The head of an excavator's plate grab needs a bridge that hangs two pivot bars from a rotator's socket and carries 38 kN. Measured from the pivot shafts' height and the middle, the bars stand 191 to 216 mm out on each side with their tops at 49 mm, and the cylinder that moves between them rises to 218 mm; the socket sits on top with four M16 bolts at ±62 mm both ways, and two 16 mm oil pipes, 44 mm apart, pass down through its middle. Two bought sling hooks also need a place within reach of a chain, each on a 92 × 106 mm foot with four M12 bolts at ±29 and ±37 mm. Stiffeners are welded inside afterwards; 60 a year, outdoors.

One bent plate does the work of five welded ones and has no seams at its corners. It is 12.7 mm S355, cut by laser and bent four times at 45° with an inner radius of 20 mm.

The sides are 418 mm apart outside, so each stands on the middle of its bar. The top is at 315 mm. Its underside, at 302 mm, leaves the cylinder 84 mm, which is also where the stiffeners find their room.

Sloping shoulders join top and sides. Each is flat for 104 mm between its bends, enough for a hook's foot with its 92 mm side up the slope, and it tilts the hook outward where a chain can be hung. The plate is 236 mm wide above and flares to 266 mm at the bars, for a longer weld.

A 72 mm hole lets both pipes through with 6 mm round them. The bolt holes lie near the bends, which would pull them out of shape, so they are drilled after bending.

The part in CadQuery (millimetres):

```python
"""Saddle."""

from math import radians, tan
import cadquery as cq

T13 = 12.7
SIDES = (-1, 1)
SADDLE_X, SADDLE_Y, SADDLE_TOP, SHOULDER, BEND_R = 209, 118, 315, 93, 20
SADDLE_FOOT_Y, SADDLE_WAIST = 133, 189
HOSE_HOLE_D = 72
BAR_TOP = 49
SOCKET_BOLT = 62
SOCKET_BOLT_HOLE = 17.5
HOOK_BOLTS = (29, 37)
HOOK_BOLT_HOLE = 13.5


def mirrored(points):
    """The right half of an outline, from the bottom up, and its left half."""
    return [*points, *[(-x, y) for x, y in reversed(points)]]


def saddle_body(inset, foot, half_width):
    """The bent section, set in from the outside of the plate, with its bends rounded."""
    shift = inset * tan(radians(22.5))
    outline = mirrored([
        (SADDLE_X - inset, foot),
        (SADDLE_X - inset, SADDLE_TOP - SHOULDER - shift),
        (SADDLE_X - SHOULDER - shift, SADDLE_TOP - inset),
    ])
    return (
        cq.Workplane("XZ")
        .polyline(outline).close()
        .extrude(half_width, both=True)
        .edges("|Y and (not <Z)")
        .fillet(BEND_R + T13 - inset)
    )


def shoulder(s):
    """The middle of a sloping shoulder: X up the slope, Z out of it."""
    return cq.Plane(
        origin=(s * (SADDLE_X - SHOULDER / 2), 0, SADDLE_TOP - SHOULDER / 2),
        xDir=(-s, 0, 1),
        normal=(s, 0, 1),
    )


side = mirrored([(SADDLE_FOOT_Y, BAR_TOP), (SADDLE_Y, SADDLE_WAIST), (SADDLE_Y, SADDLE_TOP + 1)])
saddle = (
    saddle_body(0, BAR_TOP, SADDLE_FOOT_Y + 1)
    .cut(saddle_body(T13, 0, SADDLE_FOOT_Y + 2))
    .intersect(cq.Workplane("YZ").polyline(side).close().extrude(SADDLE_X + 1, both=True))
)

saddle = (
    saddle.faces(">Z").workplane(origin=(0, 0, SADDLE_TOP))
    .hole(HOSE_HOLE_D)
    .faces(">Z").workplane(origin=(0, 0, SADDLE_TOP))
    .rarray(2 * SOCKET_BOLT, 2 * SOCKET_BOLT, 2, 2)
    .hole(SOCKET_BOLT_HOLE, T13 + 1)
)

for s in SIDES:
    hook_holes = (
        cq.Workplane(shoulder(s))
        .rarray(2 * HOOK_BOLTS[0], 2 * HOOK_BOLTS[1], 2, 2)
        .circle(HOOK_BOLT_HOLE / 2)
        .extrude(T13 + 1, both=True)
    )
    saddle = saddle.cut(hook_holes)

result = saddle
```
